The frame of a convertible truck slides up and down two chromed steel legs. Each leg runs through a steel sleeve, and a liner at each end of the sleeve keeps steel off chrome.

- Leg: 28 mm outside, sliding over 419 mm.
- Sleeve: 31 mm bore, 36 mm outside. Two 5.2 mm holes face each other across it, 10 mm from its end.
- The liner must go in by hand and stay in when the leg drags on it.
- At the bottom of the travel, the sleeve's end lands on the edges of a steel collar with 980 N. The liner lies between them, with about 70 mm² in contact.
- Dust and rain, no grease.
- 80,000 a year.

Acetal slides dry on chrome, takes up little water and springs back after a snap fit. At 80,000 a year it is injection moulded.

The body is 31 mm outside and 20 mm long, with a bore of 28.6 mm: 0.3 mm clear of the leg all round, with a 1.2 mm wall. A flange 2 mm thick, as wide as the sleeve, covers the sleeve's end. Landing on the collar, it sees 980 / 70 = 14 MPa, which acetal bears easily.

Two 5 mm pips, 0.8 mm high, snap into the sleeve's holes. To pass the bore, the liner must close by 1.6 mm in diameter, or 5 mm round its girth. The slit, 6 mm wide at the flange and about 5.3 mm at the far end, allows just that.

The bore widens towards the flange. That leads the leg in and lets the mould's core draw out.

The part in CadQuery (millimetres):

```python
"""Sleeve liner. A slit bush with a lead-in."""

import cadquery as cq

LEG_D = 28
SLEEVE_D = 36
SLEEVE_WALL = 2.5
LINER_BORE, LINER_L, LINER_FLANGE, LINER_SLIT, PIP_D, PIP_H, PIP_Z = LEG_D + 0.6, 20, 2, 6, 5, 0.8, 12
SLEEVE_BORE = SLEEVE_D - 2 * SLEEVE_WALL


def liner_bore():
    bore = (
        cq.Workplane("XZ")
        .polyline([
            (0, 0),
            (LINER_BORE / 2 + 1, 0),
            (LINER_BORE / 2 + 0.2, LINER_FLANGE),
            (LINER_BORE / 2, LINER_L),
            (0, LINER_L),
        ])
        .close()
        .revolve(360, (0, 0, 0), (0, 1, 0))
    )
    slit_l = SLEEVE_D / 2 + 2
    slit = (
        cq.Workplane("XY")
        .center(0, slit_l / 2)
        .rect(LINER_SLIT, slit_l)
        .extrude(LINER_L, taper=1)
    )
    return bore.union(slit)


pips = (
    cq.Workplane("YZ", origin=(0, 0, PIP_Z))
    .circle(PIP_D / 2)
    .extrude(SLEEVE_BORE / 2 + PIP_H, both=True)
)

liner = (
    cq.Workplane("XY")
    .circle(SLEEVE_D / 2)
    .extrude(LINER_FLANGE)
    .union(cq.Workplane("XY").circle(SLEEVE_BORE / 2).extrude(LINER_L))
    .union(pips)
    .cut(liner_bore())
)

result = liner
```
